A spring balancer pulls on a robot's arm through a 60 mm rod. Your part closes the front of its housing and keeps the rod in line over 244 mm of stroke. The datum is the housing's front face.

The housing offers a 110 mm bore, 22 deep, and eight M10 threads on a 184 mm circle. Behind the face, the inner spring leaves a room 198 mm across, and the piston comes to within 286 mm. In front, the rod's eye has a neck of 58 × 50 mm, which at rest begins only 10 mm ahead of the face.

The rod runs in two bought bushes, 60 × 65 × 40, with a wiper, 60 × 72 × 7, in front. The pull of up to 45 kN passes along the rod, not through the guide. The shop is dusty and oily. We build 300 a year.

A guide works by its length, and there is free room inside the spring, so I let the sleeve reach 190 mm back from the face. The bushes sit at its two ends with their centres 146 mm apart. The piston still stops 96 mm short of it.

Turned from solid, a 214 mm flange on a sleeve of 84 to 96 mm would be mostly chips. I cast it in ductile iron round a core, then turn the seats and the bore between the bushes. That bore is 62 mm, only 1 mm clear of the rod all round, and a core can shift by more than that, so it can't stay as cast.

A 110 mm spigot centres it, and the 28 mm flange takes eight M10 screws. The front has a recess 92 mm across and 24 deep. The eye's neck measures 77 mm over its corners, so it can draw back into the flange at rest. The wiper sits at the floor of that recess, directly ahead of the front bush.

The part in FreeCAD (millimetres):

```python
"""Rod guide."""

import math
import FreeCAD as App
import Part
from FreeCAD import Vector

CLEARANCE = {3: 3.4, 4: 4.5, 5: 5.5, 6: 6.6, 8: 9, 10: 11, 12: 13.5, 16: 17.5}


def polar(r, angle, centre=(0, 0)):
    return centre[0] + r * math.cos(math.radians(angle)), centre[1] + r * math.sin(math.radians(angle))


def ring(r, count, start=0, centre=(0, 0)):
    return [polar(r, start + 360 * k / count, centre) for k in range(count)]


def spigot(bore):
    """The radius of a turned spigot that centres in an H7 bore."""
    return (bore - PILOT_PLAY) / 2


PILOT_PLAY = 0.04  # off the diameter of a turned spigot, whose bore is finished to an H7 gauge
ROD_SEAL = (60, 72, 7)
ROD_BUSH = (60, 65, 40)
GUIDE_PILOT, GUIDE_THICK, GUIDE_LONG, GUIDE_BORE = 110, 28, 190, 62
GUIDE = [(ROD_BUSH[1] / 2, -GUIDE_LONG, 1), (42, -GUIDE_LONG), (48, -50), (spigot(GUIDE_PILOT), -30), (spigot(GUIDE_PILOT), 0), (107, 0, 1), (107, GUIDE_THICK, 3), (46, GUIDE_THICK, 1), (46, 4),
         (ROD_SEAL[1] / 2, 4, 0.5), (ROD_SEAL[1] / 2, -4), (ROD_BUSH[1] / 2, -4, 0.5), (ROD_BUSH[1] / 2, -44), (GUIDE_BORE / 2, -44), (GUIDE_BORE / 2, -GUIDE_LONG + 40), (ROD_BUSH[1] / 2, -GUIDE_LONG + 40)]
GUIDE_SCREWS = ring(92, 8, 22.5)


def chamfered(profile):
    """The points of a turned profile whose corners are (r, z) or (r, z, chamfer)."""
    points = []
    for k, corner in enumerate(profile):
        if len(corner) == 2:
            points.append(corner)
            continue
        for other in (profile[k - 1], profile[(k + 1) % len(profile)]):
            share = corner[2] / math.dist(corner[:2], other[:2])
            points.append(tuple(c + (o - c) * share for c, o in zip(corner[:2], other[:2])))
    return points


def spin(profile):
    """A revolve of corners (r, z) about the z axis."""
    points = [Vector(r, 0, z) for r, z in profile]
    face = Part.Face(Part.makePolygon(points + points[:1]))
    return face.revolve(Vector(0, 0, 0), Vector(0, 0, 1), 360)


def round_holes(spots, d, deep):
    """A screw set's clearance holes in a turned piece."""
    return [Part.makeCylinder(CLEARANCE[d] / 2, deep, Vector(x, y, 0)) for x, y in spots]


piece = spin(chamfered(GUIDE))
for hole in round_holes(GUIDE_SCREWS, 10, GUIDE_THICK):
    piece = piece.cut(hole)

result = piece
Part.show(result)
```
